- Bearing for a lever that presses a roller against welding wire.
- The lever is 30 mm wide, with a 16 mm bore right through; one version is a solid aluminium block, the other a steel channel with two 3 mm cheeks.
- An M12 bolt passes through and is tightened against a flat face on the wire feeder's body. The lever must still swing freely, with little side play.
- Movement: up to 4 degrees, when the wire pressure is set.
- Force on the pivot: about 400 N.
- No regular greasing; copper-coloured wire dust and flux.
- 60 a year, two per machine.

The bolt has to be tight and the lever loose, so the sleeve is made slightly longer than the lever: 30.2 mm against 30. The bolt clamps the sleeve to the body, and the lever keeps 0.2 mm of side play.

The thin brass sleeve does not stand the usual torque of an M12 bolt, class 8.8. About 80 N m gives 80 / (0.2 x 0.012) = 33 kN, which on the sleeve's 83 mm² is 400 N/mm²; C360 can yield from about 170, and the sleeve would shorten and swell until the lever jams. This bolt is therefore tightened to 20 N m and no more: 8.3 kN and 100 N/mm², which shortens the sleeve by only 0.03 mm and still holds it firmly against the 400 N. The note at the head of the program gives this limit for the assembly drawing.

Outside it measures 15.95 mm, a running fit in the 16 mm bore. Inside, 12.2 mm slips over the bolt. The wall that remains is just under 2 mm.

Brass C360 runs on aluminium and steel without grease at such small, rare movements, and it turns quickly from bar: drill, turn, part off. The pressure is low even in the channel version, where only two 3 mm cheeks bear: 400 / (6 x 15.95) = 4 N/mm².

CAD program (build123d, mm):

```python
"""Pivot sleeve. For the assembly drawing: tighten its M12 bolt to 20 N m, no more; the usual 80 N m crushes the brass."""

import functools
from build123d import *

PIVOT_D = 16
LEVER_Y = (-15, 15)
CUT = Mode.SUBTRACT
FACING = {"+Z": Rot(0, 0, 0), "-Z": Rot(180, 0, 0), "+X": Rot(0, 90, 0), "-X": Rot(0, -90, 0), "+Y": Rot(-90, 0, 0), "-Y": Rot(90, 0, 0)}


def facing(way, x=0, y=0, z=0):
    """A place whose own z points that way."""
    return Pos(x, y, z) * FACING[way]


def ends(span):
    return tuple(sorted(span)) if isinstance(span, tuple) else (-span / 2, span / 2)


def rod(axis, d, span, *spots, mode=Mode.ADD):
    low, high = ends(span)
    with Locations(*[facing("+" + axis, *point(axis, (low + high) / 2, spot)) for spot in spots or [(0, 0)]]):
        Cylinder(d / 2, high - low, mode=mode)


def point(axis, along, spot):
    k = "XYZ".index(axis)
    return [*spot[:k], along, *spot[k:]]


def hole(axis, d, span, *spots):
    rod(axis, d, span, *spots, mode=CUT)


@functools.cache
def make_ring(bore, d, high):
    """Washers, spacers and, with no bore, pins."""
    with BuildPart() as ring:
        rod("Z", d, (0, high))
        if bore:
            hole("Z", bore, (0, high))
    return ring.part


result = make_ring(12.2, PIVOT_D - 0.05, LEVER_Y[1] - LEVER_Y[0] + 0.2)
```
